When a cryopump warms up, freed gas leaves through a spring-loaded poppet; this piece is the poppet's seat, guide and outlet, and it must come off by hand for cleaning. It screws on a body with a 40 mm shoulder, our datum. An M34×1.5 thread runs to 12.5 mm, then a 27 mm nose to 13.8 mm, with a 27×2 O-ring round the nose. The poppet is a flat 34 mm disc that closes at 19 mm and lifts 1.8 mm outward on a 3.9 mm stem. Its spring, 9 mm outside, pushes with 5.5 N against this piece's inner face at 14 mm, and a 6.6 mm stop sleeve meets the same face at full lift. The poppet must reseal gas-tight, so that the pump can be evacuated again. The gas is argon, nitrogen, hydrogen and water vapour. Yearly need: 400.

Until the pump is evacuated again, only 5.5 N closes the poppet, so its O-ring can be squeezed only lightly. A 21×2 ring stands 0.25 mm proud of a 1.75 mm high seat, a squeeze of 12.5% at most, when the poppet meets the metal. That takes about 40 N. The spring alone squeezes the ring by some 0.06 mm, or 3%, which only starts the seal and needs a clean ring and poppet; as the pump is evacuated, the air adds up to 0.1 N/mm² × 415 mm² = 42 N and presses the poppet home. The seat flares from 21 to 22.6 mm, and this dovetail keeps the stretched ring from blowing off with the gas.

Six 4 mm vents on a 14.5 mm circle give 75 mm². They fit between the spring and the dovetail. At full lift the gap over the ring is about π × 23 × 1.55 = 112 mm², so the vents set the flow and not the poppet.

The stem runs in a 4 mm bore, 5 mm long. The inner face at 14 mm squeezes the body's O-ring to 1.5 mm. The piece is turned from 304 bar, 40 mm across like the shoulder, and knurled for the hand. The vents are drilled on the mill.

The model, in FreeCAD:

```python
"""Relief cap. Its seal is stretched under a dovetail lip. The knurl of its grip is drawn plain.
z is 8 at the body's shoulder and grows toward the poppet, so heights here are 8 more than from the shoulder."""

from math import cos, radians, sin

import FreeCAD as App
import Part
from FreeCAD import Vector

EDGE, LEAD_IN = 0.5, 1
PITCH = {3: 0.5, 4: 0.7, 5: 0.8, 6: 1, 10: 1, 14: 1.5, 16: 1, 20: 1.5, 34: 1.5}
LIGHT_GLAND_H = 1.75  # where a spring must move or seat the piece
RELIEF_D, RELIEF_BACK, RELIEF_NOSE, RELIEF_L, RELIEF_M = 40, 8, 22, 27, 34
VENT_PCD, VENT_D, VENTS = 14.5, 4, 6
STEM_D = 4
POPPET_RING, POPPET_LIP, RELIEF_FACE = 21, 22.6, RELIEF_L - LIGHT_GLAND_H


def polar(r, angle, z=0):
    return Vector(r * cos(radians(angle)), r * sin(radians(angle)), z)


def circle(pcd, count, start=0, z=0):
    return [polar(pcd / 2, start + 360 * k / count, z) for k in range(count)]


VENT_HOLES = circle(VENT_PCD, VENTS)


def disc(d, z0, z1, place=Vector(0, 0, 0)):
    return Part.makeCylinder(d / 2, z1 - z0, place + Vector(0, 0, z0))


def rims(shape, *places):
    """The round edges about z at these (diameter, height)."""
    return [e for e in shape.Edges if isinstance(e.Curve, Part.Circle)
            and any(abs(2 * e.Curve.Radius - d) < 0.001
                    and (e.Curve.Center - Vector(0, 0, z)).Length < 0.001
                    for d, z in places)]


cap = disc(RELIEF_D, RELIEF_BACK, RELIEF_FACE)
lip = Part.makeCone(POPPET_RING / 2, POPPET_LIP / 2, LIGHT_GLAND_H, Vector(0, 0, RELIEF_FACE))
cap = cap.fuse(lip).removeSplitter()
cap = cap.cut(disc(RELIEF_M, RELIEF_BACK, RELIEF_NOSE))
cap = cap.cut(disc(RELIEF_M + EDGE, RELIEF_NOSE - 2 * PITCH[RELIEF_M], RELIEF_NOSE))
cap = cap.cut(disc(STEM_D, RELIEF_NOSE, RELIEF_L)).removeSplitter()
cap = cap.makeChamfer(LEAD_IN, rims(cap, (RELIEF_D, RELIEF_BACK), (RELIEF_D, RELIEF_FACE)))
cap = cap.cut([disc(VENT_D, RELIEF_BACK, RELIEF_L + 1, place) for place in VENT_HOLES])

result = cap.removeSplitter()
Part.show(result)
```
